- Structure of a robot's forearm: it holds a tilting wrist and two motors. 1,500 a year.
- Datum: roll and tilt axes cross at 0; x forward, y left, z up (mm).
- Rear joint at x −164, to a flange 68 high, with the elbow housing behind it from x −176: M4 at y ±46, z ±29; 4 mm dowels at y ±36; lines through the middle.
- Wrist: 61 wide, 76 across, tilting ±120°. Its nose is 60 across up to 54.5 from the axis, 62.6 up to 60, then 67 up to 68.
- Right: 62 mm reducer, outer face y −41, its cap on six M3, 70 mm circle. Left: 65 × 7 bearing, outer face y 41.
- Motors, 38 mm square, crosswise: x −82.5, face y −27; x −124.5, face y 27. Each plate has M4 at z ±31. Belts run outside y ±44.
- Valve block against y −30. Roof: M18 socket at x −91; six air ports round x −127, y −35; air elbow at x −111, y 14.
- Covers close both sides, each on five M3.
- The lines' tie post: M4 at x −150.5, y 23, z 10. A 4 mm gauge pin sets the joints' zeros: in a notch in the rear edge at y 0, z −45, and through the left cheek at x −36.5, z 0.
- Load: 7 kg at x 130; roll torque 44 N m. Must pass a 125 mm square opening.

Motors, belts and valves all go in from the sides, so the body is a frame open from left to right with a fork in front. Casting it in A356 in a gravity die gives frame, ribs and fork in one light piece, and 1,500 a year carry the die. Room and fork need sand cores: their walls have no draft, and the gap in the roof's rear rib would lock a metal core.

- **Fork:** cheeks 9.5 mm thick stand 63 mm apart, 1 mm clear of the wrist on each side. The floor is a wedge, about 43 mm behind the tilt axis at its rounded tip and sloping away above and below. At 120° the nose still clears it by about 3.5 mm, and the cheeks' edges by about 0.7 mm.
- **Bearing seats:** the 62 and 65 mm bores lie on one line and are bored together.
- **Ribs:** short ribs from roof and floor end in machined seats for motor plates and valve block.
- **Rear wall:** 6 mm under the screw heads. The load's 69 N × 294 mm = 20 N m pulls each screw of the loaded pair with only 175 N.
- **Floor corners:** 20 mm inside fillets let metal feed the far cheek.

The model, in build123d:

```python
"""Forearm. The origin lies on the roll axis, 295 mm behind the tilt axis: an x here is the brief's x plus 295."""

import math
from functools import cache
from typing import NamedTuple
from build123d import *

def level(z, way=1):
    return Plane((0, 0, z), (1, 0, 0), (0, 0, way))


def across(y, x=0, z=0):
    """Square to Y and facing left. Points on it are (Z, X), so angles run from upright toward forward."""
    return Plane((x, y, z), (0, 0, 1), (0, 1, 0))


def ahead(x, y=0, z=0):
    """Square to X and facing forward. Points on it are (Y, Z)."""
    return Plane((x, y, z), (0, 1, 0), (1, 0, 0))


def flank(y, way=-1, x=0, z=0):
    """Square to Y and facing right (way -1), when points on it are (X, Z), or left."""
    return Plane((x, y, z), (1, 0, 0), (0, way, 0))


def polar(r, angle):
    return r * math.cos(math.radians(angle)), r * math.sin(math.radians(angle))


def on(plane, z=0, at=(0, 0), turn=0, way=1):
    """A plane at that height and spot on another, turned about its normal; way -1 turns it over."""
    c, s = polar(1, turn)
    return Plane(plane.from_local_coords((*at, z)), plane.x_dir * c + plane.y_dir * s, plane.z_dir * way)


def ring(pcd, count, start=0):
    return [polar(pcd / 2, start + 360 * k / count) for k in range(count)]


def corners(x, y):
    return [(x, y), (-x, y), (-x, -y), (x, -y)]


def oblong(x0, x1, y0, y1, r=0):
    return [(x0, y0, r), (x1, y0, r), (x1, y1, r), (x0, y1, r)]


CENTRE = [(0, 0)]
PITCH = {3: 0.5, 4: 0.7, 5: 0.8, 6: 1, 8: 1.25, 10: 1.5, 12: 1, 18: 1}  # M12 and M18 are fine threads
CLEAR = {3: 3.4, 4: 4.5, 5: 5.5, 6: 6.6, 8: 9, 10: 11}
DRILL_TIP = 0.18  # height of a 140 degree point, in diameters
LEAD_IN = 0.5  # chamfer on bores, spigots and shaft ends
PRESS = 0.02  # how much smaller a pressed seat is than its pin or bearing


class Holes(NamedTuple):
    """Like holes that start at height z on a plane. They open along its normal (way 1) or against it (way -1)."""
    plane: Plane
    z: float
    way: int
    at: list
    d: float
    depth: float
    kind: str = "drill"  # or "flat" (flat bottom), "tap", "ream", "bore" (flat bottom and lead-in)

    def mouths(self, lift=0):
        """A plane on each hole, facing out of it."""
        return [Plane(self.plane.from_local_coords((*p, self.z + self.way * lift)), self.plane.x_dir, self.plane.z_dir * self.way) for p in self.at]

    @property
    def core(self):
        """Diameter and depth of the drilled hole."""
        if self.kind == "tap":
            return round(self.d - PITCH[self.d], 1), self.depth + 3 * PITCH[self.d]
        return (round(self.d - (0.2 if self.d < 13 else 0.5), 1), self.depth + 1) if self.kind == "ream" else (self.d, self.depth)


class Turning(NamedTuple):
    """A round piece from z0 up, as (diameter, height it reaches) steps outside and inside."""
    z0: float
    outside: list
    inside: list = []
    chamfer: float = LEAD_IN


SHOULDER_X, SHOULDER_Z = 75, 335
UPPER_ARM, ELBOW_RISE, FOREARM, FLANGE_X = 270, 90, 295, 80
DRAFT = 0.024  # slope of cast and moulded walls, 1.4 degrees
STOCK = 2  # on cast faces that are machined
GAP = 1  # between two links
BASE_H = 208
SKIRT_R = 105
SKIRT_Z = BASE_H + GAP
DRUM_R = 80
DRUM_Y1 = 60
ARM_HALF_H = 47
ARM_CROWN = 2.5
ROLL_SEAM = 119
BARREL_R = 65.5
BARREL_Y1 = 55.5
FORE_X0 = ROLL_SEAM + 1.5
FORE_Y, FORK_Y, WRIST_Y, WRIST_R = 41, 31.5, 30.5, 38
FORK_APEX, FORK_SLOPE = 42, 0.6  # the fork's floor is a wedge that lets the nose swing 120 degrees each way
NOSE_X = 54.5
SIDE_COVER_SCREWS = [(126, 39), (245, 40.5), (FOREARM + 40.5, 0), (245, -40.5), (126, -39)]
USER_SOCKET_X, DIRECT_AIR_AT = 204, (184, 14)


class Gear(NamedTuple):
    """A strain-wave reducer with its crossed-roller bearing. Heights count from its input face."""
    size: int
    ratio: int
    spline_d: float
    spline_h: float
    ring_d: float
    ring_z: float
    cup_z: float
    length: float
    spigot: float
    boss: float
    pcd: float
    screw: int
    output: list
    output_screw: int
    grams: int


GEARS = {
    "Waist": Gear(32, 80, 138, 12, 113, 54, 40, 57, 90, 78, 125, 6, ring(55, 8, 22.5), 10, 3200),
    "Shoulder": Gear(32, 120, 112, 12, 112, 40, 26, 43, 86, 66, 100, 6, ring(46, 8, 22.5), 8, 2400),
    "Elbow": Gear(20, 100, 93, 10, 72, 35, 26, 38, 56, 45, 82, 5, ring(32, 8, 22.5), 6, 980),
    "Roll": Gear(17, 50, 64, 25, 80, 35, 26, 45, 0, 60, 74, 3, [polar(26, a) for a in (40, 60, 120, 140, -140, -120, -60, -40)], 3, 1000),
    "Bend": Gear(17, 100, 62, 13, 62, 24.5, 16, 26.5, 0, 38, 56, 3, [polar(12.5, a) for a in (67.5, 112.5, 157.5, -157.5, -112.5, -67.5)], 4, 460),
    "Flange": Gear(14, 80, 55, 13, 55, 23, 15, 25, 0, 31, 49, 3, ring(13, 6), 3, 350),
}
WRIST_GEARS = ("Bend", "Flange")
DRUM_AXIS = across(0, SHOULDER_X, SHOULDER_Z)
ARM_ENDS = {"Shoulder": (DRUM_Y1 + GAP, DRUM_R - 0.5, 32), "Elbow": (BARREL_Y1 + GAP, BARREL_R - 1, 23)}
BELT_PITCH = 3
SMALL_TEETH, FLANGE_TEETH, LARGE_TEETH = 20, 24, 40
BELT_TEETH = {"Roll": 51, "Bend": 75, "Flange": 105}
PULLEY_TEETH = {"Roll": (LARGE_TEETH, SMALL_TEETH), "Bend": (SMALL_TEETH, SMALL_TEETH), "Flange": (SMALL_TEETH, FLANGE_TEETH)}  # driven, and on the motor


def belt_centres(belt, a, b):
    free = (belt - (a + b) / 2) * BELT_PITCH
    return (free + math.sqrt(free ** 2 - 2 * ((a - b) * BELT_PITCH / math.pi) ** 2)) / 4


CENTRES = {joint: belt_centres(teeth, *PULLEY_TEETH[joint]) for joint, teeth in BELT_TEETH.items()}
FORE_SEAT_X, FORE_REAR_X, FORE_ROOM_Z = 131, 137, 39.5
FORE_FEED_R = 20  # the fillets behind the fork's floor make two corners 9 thick, through which the risers on one cheek feed the other
EAR_Y = 50.5
ROLL_FLANGE_Z = 34
FORE_SCREWS = corners(46, 29)
FORE_DOWELS = [(36, 0), (-36, 0)]
MOTOR_X = {joint: FOREARM - CENTRES[joint] for joint in WRIST_GEARS}
MANIFOLD_RIB_X, RIB_W, RIB_TIP, RIB_PITCH = 147, 9, 26.5, 62
MOTOR_SEAT_Y = 27
MANIFOLD_Y = 30
MANIFOLD_T = 10
RIBS = {MANIFOLD_RIB_X: ((-MANIFOLD_Y, MOTOR_SEAT_Y), [-1]), MOTOR_X["Flange"]: ((-MANIFOLD_Y, MOTOR_SEAT_Y), [1, -1]), MOTOR_X["Bend"]: ((-MOTOR_SEAT_Y, MOTOR_SEAT_Y), [1, -1])}
RIB_SEAT = (8, 32, 12)  # half length, height of the middle and width of the cut over a rib's end
EAR_CUT = 6  # this wide, the ears' fronts are cut for the screws' heads
FORE_POST_AT, FORE_POST_BOSS = (144.5, 10), (11, 23)
USER_SOCKET_Z = 45.5
AIR_PORT_D = 7.4
PORT_BLOCK_X = 168
AIR_PORTS = [(PORT_BLOCK_X + 9 * (k - 2.5), -MANIFOLD_Y - MANIFOLD_T / 2) for k in range(6)]
RIB_GAP = (-8, 14.5, 33)
BEND_CAP_SCREWS, SUPPORT_BEARING = ring(70, 6, 30), (50, 65, 7)
BEND = flank(-FORE_Y, 1, FOREARM)  # the bend reducer's input face
rib_ends = lambda x, signs=(1, -1): [(x, s * RIB_PITCH / 2) for s in signs]
FOREARM_HOLES = dict(
    harness=Holes(ahead(0), FORE_SEAT_X, -1, CENTRE, 28, FORE_REAR_X + 2 - FORE_SEAT_X, "bore"),
    roll=Holes(ahead(0), FORE_SEAT_X, -1, FORE_SCREWS, CLEAR[4], FORE_REAR_X + 2 - FORE_SEAT_X),
    dowels=Holes(ahead(0), FORE_SEAT_X, -1, FORE_DOWELS, 4 + PRESS, FORE_REAR_X + 2 - FORE_SEAT_X, "ream"),
    bearing=Holes(flank(0, -1, FOREARM), -FORE_Y, -1, CENTRE, SUPPORT_BEARING[1] - PRESS, SUPPORT_BEARING[2], "bore"),
    trunnion=Holes(flank(0, -1, FOREARM), SUPPORT_BEARING[2] - FORE_Y, -1, CENTRE, GEARS["Bend"].spline_d + 0.5, 4, "flat"),
    bend=Holes(BEND, 0, -1, CENTRE, GEARS["Bend"].spline_d, FORE_Y - FORK_Y + 0.5, "bore"),
    bend_cap=Holes(BEND, 0, -1, BEND_CAP_SCREWS, 3, 6, "tap"),
    left_cover=Holes(flank(FORE_Y), 0, -1, SIDE_COVER_SCREWS, 3, 5.5, "tap"),
    right_cover=Holes(flank(-FORE_Y), 0, 1, SIDE_COVER_SCREWS, 3, 5.5, "tap"),
    post=Holes(flank(FORE_POST_BOSS[1]), 0, -1, [FORE_POST_AT], 4, 7.5, "tap"),
    flange_motor=Holes(flank(MOTOR_SEAT_Y), 0, -1, rib_ends(MOTOR_X["Flange"]), 4, 8.5, "tap"),
    bend_motor=Holes(flank(-MOTOR_SEAT_Y), 0, 1, rib_ends(MOTOR_X["Bend"]), 4, 8.5, "tap"),
    manifold=Holes(flank(-MANIFOLD_Y), 0, 1, rib_ends(MANIFOLD_RIB_X, [-1]) + rib_ends(MOTOR_X["Flange"], [-1]), 3, 7, "tap"),
    socket_seat=Holes(Plane.XY, USER_SOCKET_Z + 3, 1, [(USER_SOCKET_X, 0)], 34, 3, "flat"),
    socket=Holes(Plane.XY, USER_SOCKET_Z, 1, [(USER_SOCKET_X, 0)], 18, 19, "tap"),
    ports=Holes(Plane.XY, ARM_HALF_H, 1, AIR_PORTS, AIR_PORT_D + 0.4, 10),
    direct_seat=Holes(Plane.XY, USER_SOCKET_Z + 3, 1, [DIRECT_AIR_AT], 17, 3, "flat"),
    direct=Holes(Plane.XY, USER_SOCKET_Z, 1, [DIRECT_AIR_AT], 12.5, 7),
)
SLEEVE_Z1 = 42
FLANGE_OUT_X = SLEEVE_Z1 + GEARS["Flange"].length
HOUSING_X = 68
FLANGE_HOUSING = Turning(NOSE_X + 0.3, [(62.6, 60), (67, HOUSING_X)], [(GEARS["Flange"].ring_d, SLEEVE_Z1 + GEARS["Flange"].ring_z), (41, HOUSING_X)], 1)
TOOL_SCREW_X = FLANGE_X - 9
TOOL_FLANGE = Turning(FLANGE_OUT_X - 1.5, [(39.98, FLANGE_X)], [(GEARS["Flange"].boss, FLANGE_OUT_X), (5, TOOL_SCREW_X), (20, FLANGE_X)])


class Notch(NamedTuple):
    """A round-ended notch in the face that its plane lies on. It runs along the plane's x, from the radius tip out through the rim."""
    plane: Plane
    tip: float
    rim: float
    depth: float


def notch_pair(near, far, angle, tip, rim, depths=(5, 5)):
    """Two notches that face each other across a joint. Both planes point from the near link to the far one."""
    return Notch(on(near, turn=angle), tip, rim, depths[0]), Notch(on(far, turn=angle, way=-1), tip, rim, depths[1])


GAUGE_D = 4
NOTCHES = {
    "Waist": notch_pair(level(BASE_H), level(SKIRT_Z), 225, SKIRT_R - 4, SKIRT_R),
    "Shoulder": notch_pair(DRUM_AXIS.offset(DRUM_Y1), across(ARM_ENDS["Shoulder"][0]), 270, DRUM_R - 3, DRUM_R),
    "Elbow": notch_pair(across(BARREL_Y1), across(ARM_ENDS["Elbow"][0], 0, UPPER_ARM), 270, BARREL_R - 3.5, BARREL_R),
    "Roll": notch_pair(ahead(ROLL_SEAM, 0, ELBOW_RISE), ahead(FORE_X0), 270, ARM_HALF_H - 4, ARM_HALF_H),
    "Bend": [Notch(on(across(WRIST_Y), turn=270), WRIST_R - 4, WRIST_R, 5)],
    "Flange": notch_pair(level(HOUSING_X), level(TOOL_FLANGE.z0), 270, 17, FLANGE_HOUSING.outside[-1][0] / 2, (1.5, 6.5)),
}
FOREARM_HOLES["gauge"] = Holes(flank(FORE_Y), 0, -1, [(FOREARM - NOTCHES["Bend"][0].tip - GAUGE_D / 2 - 0.5, 0)], GAUGE_D, FORE_Y - FORK_Y + 1, "ream")


def outline(points):
    """A closed wire through (x, y) corners; a third number rounds that corner."""
    spots, legs, edges = [Vector(p[0], p[1]) for p in points], [], []
    for k, p in enumerate(spots):
        r = points[k][2] if len(points[k]) > 2 else 0
        a, b = (spots[k - 1] - p).normalized(), (spots[(k + 1) % len(spots)] - p).normalized()
        half = math.radians(a.get_angle(b)) / 2
        back = r / math.tan(half) if r else 0
        legs.append((p + a * back, p + (a + b).normalized() * (r / math.sin(half) - r) if r else None, p + b * back))
    for (start, middle, end), (following, _, _) in zip(legs, legs[1:] + legs[:1]):
        if middle is not None:
            edges.append(Edge.make_three_point_arc(start, middle, end))
        if (following - end).length > 1e-6:
            edges.append(Edge.make_line(end, following))
    return Wire(edges)


def prism(wire, z0, z1, on=Plane.XY):
    return Solid.extrude(Face(on.offset(z0) * wire), on.z_dir * (z1 - z0))


def slab(points, z0, z1, on=Plane.XY):
    return prism(outline(points), z0, z1, on)


def rod(d, z0, z1, on=Plane.XY, at=(0, 0), slope=0):
    """A cylinder standing on the plane; with a slope it narrows toward z1."""
    foot = Plane(on.from_local_coords((*at, z0)), on.x_dir, on.z_dir * (1 if z1 > z0 else -1))
    return Solid.make_cone(d / 2, d / 2 - slope * abs(z1 - z0), abs(z1 - z0), foot) if slope else Solid.make_cylinder(d / 2, abs(z1 - z0), foot)


def revolved(profile, on=Plane.XY):
    """The solid of revolution of (radius, height) corners about the plane's normal."""
    return Solid.revolve(Face(Plane(on.origin, on.x_dir, -on.y_dir) * outline(profile)), 360, Axis(on.origin, on.z_dir))


def cutters(holes):
    """The room that the tools leave in each hole."""
    r, (core, deep) = holes.d / 2, holes.core
    if holes.kind == "bore":
        wall = [(r + LEAD_IN, 0), (r, -LEAD_IN), (r, -holes.depth), (0, -holes.depth)]
    elif holes.kind == "flat":
        wall = [(r, 0), (r, -holes.depth), (0, -holes.depth)]
    else:
        wall = [(r, 0), *([(r, -holes.depth), (core / 2, -holes.depth)] if core < holes.d else []), (core / 2, -deep), (0, -deep - DRILL_TIP * core)]
    return [revolved([(0, 0), *wall], mouth) for mouth in holes.mouths()]


def cut(*tools):
    add(list(tools), mode=Mode.SUBTRACT)


def drilled(*patterns):
    """Cuts hole patterns in the open BuildPart."""
    cut(*(tool for holes in patterns for tool in cutters(holes)))


def notched(*notches):
    """Cuts mastering notches in the open BuildPart."""
    r = GAUGE_D / 2
    cut(*(slab([(n.tip, -r, r), (n.rim + 2, -r), (n.rim + 2, r), (n.tip, r, r)], -n.depth, 0.5, n.plane) for n in notches))


def skin(*bands):
    """A closed body through bands of outlines. Each band is one smooth surface, and begins where the last one ends."""
    faces = [face for band in bands for face in Shell.make_loft(band, ruled=len(band) == 2).faces()]
    return Solid(Shell([Face(bands[0][0]), *faces, Face(bands[-1][-1])])).fix()


def quarter(inset, height, wide, high, steps=4):
    """(inset, height) along a quarter ellipse that rounds a wall over into a roof."""
    turns = [math.radians(5 + 81 * k / steps) for k in range(steps + 1)]
    return [(inset + wide * (math.cos(turns[0]) - math.cos(t)) / (math.cos(turns[0]) - math.cos(turns[-1])),
             height + high * (math.sin(t) - math.sin(turns[0])) / (math.sin(turns[-1]) - math.sin(turns[0]))) for t in turns]


def drafted(shape, half, edge=0, slope=DRAFT):
    """The (X, Z) outline shape(inset), drawn with draft to each side of Y = 0; edge rounds both ends."""
    wire = lambda inset, y: flank(y) * outline(shape(inset))
    inset, y = slope * (half - edge), half - edge
    bands = [[wire(inset, -y), wire(0, 0)], [wire(0, 0), wire(inset, y)]]
    if edge:
        bands = [[wire(*p) for p in quarter(inset, -y, edge, -edge)[::-1]], *bands, [wire(*p) for p in quarter(inset, y, edge, edge)]]
    return skin(*bands)


def fore_outline(inset, rear):
    r = ARM_HALF_H - inset
    return [(rear, -r, 1.5), (FOREARM + r, -r, r), (FOREARM + r, r, r), (rear, r, 1.5)]


@cache
def forearm_form():
    half = FORE_Y + STOCK
    wire = lambda y: flank(y) * outline(fore_outline(ARM_CROWN * (0.45 * abs(y) / FORE_Y + 0.45 * (y / FORE_Y) ** 2), FORE_X0 - STOCK - 1 + DRAFT * abs(y)))
    with BuildPart() as form:
        add(skin([wire(y) for y in (-half, -half / 2, 0)], [wire(y) for y in (0, half / 2, half)]))
        add(drafted(lambda i: oblong(FORE_SEAT_X - 5, FORE_REAR_X + 4 - i, i - ROLL_FLANGE_Z - 0.2, ROLL_FLANGE_Z + 0.2 - i, 2), EAR_Y))
        cut(drafted(lambda i: oblong(100, FORE_SEAT_X - STOCK - 0.5 + i, STOCK - ROLL_FLANGE_Z - i, ROLL_FLANGE_Z - STOCK + i), 60))
    return form.part


@cache
def forearm_room():
    apex, z = FOREARM - FORK_APEX - 6.5, FORE_ROOM_Z
    front = apex - FORK_SLOPE * z
    with BuildPart() as room:
        add(slab([(FORE_REAR_X + 1.5, -z, 4), (front, -z, FORE_FEED_R), (apex, 0, 12), (front, z, FORE_FEED_R), (FORE_REAR_X + 1.5, z, 4)], -70, 70, flank(0)))
        cut(*(slab(oblong(x - RIB_W / 2, x + RIB_W / 2, *sorted((s * RIB_TIP, s * 50)), 4), -y1 - STOCK, -y0 + STOCK, flank(0)) for x, ((y0, y1), signs) in RIBS.items() for s in signs))
        add(slab(oblong(0, RIB_GAP[2], MOTOR_X["Flange"] - RIB_W, MOTOR_X["Flange"] + RIB_W), *RIB_GAP[:2], across(0)))
        x, z = FORE_POST_AT
        cut(slab(oblong(z - 4.2, z + 4.2, FORE_REAR_X - 5, x + 4.2, 4), *FORE_POST_BOSS, across(0)))
    return room.part


@cache
def fork_room():
    apex, z = FOREARM - FORK_APEX, ARM_HALF_H + 25
    with BuildPart() as room:
        add(slab([(apex, 0, 8), (apex - FORK_SLOPE * z, z), (FOREARM + z, z), (FOREARM + z, -z), (apex - FORK_SLOPE * z, -z)], -FORK_Y, FORK_Y, flank(0)))
        add(rod(GEARS["Bend"].spline_d - 2 * STOCK, -70, 0, across(0, FOREARM)))
        add(rod(GEARS["Bend"].spline_d - STOCK - 1, 0, 70, across(0, FOREARM)))
    return room.part


def faced(plane, z, way, radius=200):
    """The stock that facing takes off beyond that height."""
    return rod(2 * radius, z, z + way * 12, plane)


long, high, wide = RIB_SEAT
ears = slab(oblong(100, FORE_REAR_X + EAR_CUT, -ROLL_FLANGE_Z, ROLL_FLANGE_Z), -60, 60, flank(0))
with BuildPart() as forearm:
    add(forearm_form())
    cut(forearm_room(), fork_room())
    cut(faced(flank(0), FORE_Y, 1, 400) - ears, faced(flank(0), -FORE_Y, -1, 400) - ears, faced(ahead(FORE_X0), 0, -1))
    cut(slab(oblong(100, FORE_SEAT_X, -ROLL_FLANGE_Z - 0.5, ROLL_FLANGE_Z + 0.5), -60, 60, flank(0)))
    for x, (seats, signs) in RIBS.items():
        cut(*(slab(oblong(x - long, x + long, s * high - wide / 2, s * high + wide / 2, EAR_CUT / 2), -y, -y - math.copysign(25, y), flank(0)) for y in seats for s in signs))
    cut(*(slab(oblong(FORE_REAR_X, FORE_REAR_X + EAR_CUT, -FORE_ROOM_Z, FORE_ROOM_Z), s * (FORE_Y + 0.5), s * 60, flank(0)) for s in (1, -1)))
    drilled(*FOREARM_HOLES.values())
    notched(NOTCHES["Roll"][1])

result = forearm.part
```
